- Carries a level thruster at the corner of an underwater vehicle, from the end of a flat clamp plate. This hand only.
- Datum: the outer of two M4 threads in the plate's face; the other is 16 mm inboard, at the same height.
- The plate is 12 mm thick and ends 6 mm outboard of the datum. The thruster sits on its far side.
- The thruster's pad is upright, at 45° to the plate. Its four 2.9 mm tapping screws lie 23 and 37 mm above the datum. One column is 8.4 mm outboard and 18.7 mm behind the plate's near face; the other is level with the datum and 27.2 mm behind.
- The thruster's 5 mm lead leaves the pad 30 mm above the datum, 15.2 mm outboard and 11.8 mm behind the plate's near face. It leans 21° from square to the pad, toward the screws.
- A 10 mm square tie bar stands on the plate's near face. Its side is 23 mm inboard of the datum, and it lies 12 to 22 mm below.
- Thrust: 64 N either way, level and parallel to the pad, 53 mm from its face.
- Salt water, knocks from rocks.
- 120 a year.

The bracket must start on one side of the plate, pass its end and come back at 45°. One strip with a single 135° bend does that. I laser-cut it from 4 mm 316, bend it with a 4 mm inside radius and paint it. Stainless takes knocks and still resists salt where the paint chips.

The leg is 38 mm high, with two 4.5 mm holes. The flange stands higher than the leg, because the pad's middle is 30 mm above the plate's screws, and has four 3.4 mm holes. Its lower edge slopes up, so that it narrows to 28 mm at its end. Its upper part starts only 4.8 mm before the first screws, which clears the thruster's lead by 0.7 mm. I file that edge round before painting, so that it can't cut the lead. The leg stops 1.5 mm short of the tie bar.

The outer screw hole is the weak section. Thrust passes about 73 mm from it, so the moment is 4.7 N m. With 33.5 mm of width left, 4,700 / (33.5 x 4² / 6) gives 53 MPa in bending, about a quarter of the yield of 316.

CAD program (CadQuery, mm):

```python
"""Corner bracket. x is outboard, y up, and z points from the leg into the plate; the brief's datum is at (143, -30, 4)."""

import math
import cadquery as cq

FOOT_H = 28
BASE_T = 5
BASE_TOP = FOOT_H + BASE_T
CRADLE_H = 61.5
CRADLE_T = 12
CRADLE_Y = 75
LOWER_Z = BASE_TOP + CRADLE_H
HANGER_W = 28
BRACKET_T, BRACKET_R, BRACKET_K, BRACKET_BEND = 4, 4, 0.38, 135
BRACKET_BAR, BRACKET_SCREW_X, BRACKET_SCREW_Z = (-49, -11), (127, 143), -30
BRACKET_SCREWS = [(x, BRACKET_SCREW_Z) for x in BRACKET_SCREW_X]
CORNER_X, CORNER_Y, CORNER_ANGLE = 186, 128, 45
DUCT_MID = -42
PAD_X = 53
PAD_SCREWS = [(y, z) for y in (-7, 7) for z in (-38, -50)]
CLEAR = {2: 2.4, 3: 3.4, 4: 4.5, 5: 5.5}


def polar(r, degrees):
    return r * math.cos(math.radians(degrees)), r * math.sin(math.radians(degrees))


def flat(place):
    return place.toTuple()[0][:2]


CORNER_FRAME = cq.Location(cq.Plane((CORNER_X, -CORNER_Y, 0), (*polar(1, -CORNER_ANGLE), 0), (0, 0, 1)))
CORNER_PLACE = CORNER_FRAME * cq.Location(cq.Plane((0, -DUCT_MID, LOWER_Z), (-1, 0, 0), (0, 1, 0)))
BRACKET_Y = CRADLE_Y - CRADLE_T / 2 - BRACKET_T
BRACKET_PLACE = cq.Location((0, -BRACKET_Y, LOWER_Z), (1, 0, 0), 90)
BRACKET_APEX = CORNER_X + CORNER_Y - PAD_X * math.sqrt(2) - BRACKET_Y
BEND_START = BRACKET_APEX - (BRACKET_R + BRACKET_T) * math.tan(math.radians(BRACKET_BEND / 2))
BEND_END = BEND_START + math.radians(BRACKET_BEND) * (BRACKET_R + BRACKET_K * BRACKET_T)
BEND_AXIS_Z = BRACKET_R + BRACKET_T
FOLD = cq.Location((BEND_START, 0, BEND_AXIS_Z), (0, 1, 0), -BRACKET_BEND) * cq.Location((-BEND_END, 0, -BEND_AXIS_Z))
BRACKET_PAD_HOLES = [flat((BRACKET_PLACE * FOLD).inverse * CORNER_PLACE * cq.Location((PAD_X, y, z))) for y, z in PAD_SCREWS]


def bracket_blank():
    low, high = BRACKET_BAR
    heel, step, tip = BRACKET_SCREW_X[0] - 5.5, min(BRACKET_PAD_HOLES)[0] - 4.8, max(BRACKET_PAD_HOLES)[0] + 6
    half = HANGER_W / 2
    corners = [(heel, high, 2), (heel, low, 2), (step, low, 6), (tip, -half, 4), (tip, half, 3), (step, half, 3), (step, high, 3)]
    blank = cq.Workplane("XY").polyline([c[:2] for c in corners]).close().extrude(BRACKET_T)
    for x, y, r in corners:
        blank = blank.edges(cq.selectors.NearestToPointSelector((x, y, BRACKET_T / 2))).fillet(r)
    for d, spots in ((CLEAR[4], BRACKET_SCREWS), (CLEAR[3], BRACKET_PAD_HOLES)):
        holes = cq.Workplane("XY", origin=(0, 0, -1)).pushPoints(spots).circle(d / 2).extrude(BRACKET_T + 2)
        blank = blank.cut(holes)
    return blank


def make_corner_bracket():
    low, high = BRACKET_BAR
    blank = bracket_blank()
    leg = blank.intersect(cq.Workplane("XY").box(2 * BEND_START, 200, 20))
    flange = blank.cut(cq.Workplane("XY").box(2 * BEND_END, 200, 20))
    bend = (
        cq.Workplane("YZ", origin=(BEND_START, 0, 0))
        .moveTo(low, 0)
        .rect(high - low, BRACKET_T, centered=False)
        .revolve(BRACKET_BEND, (0, BEND_AXIS_Z), (-1, BEND_AXIS_Z))
    )
    return leg.union(bend).union(cq.Workplane(obj=flange.val().moved(FOLD)))


result = make_corner_bracket()
```
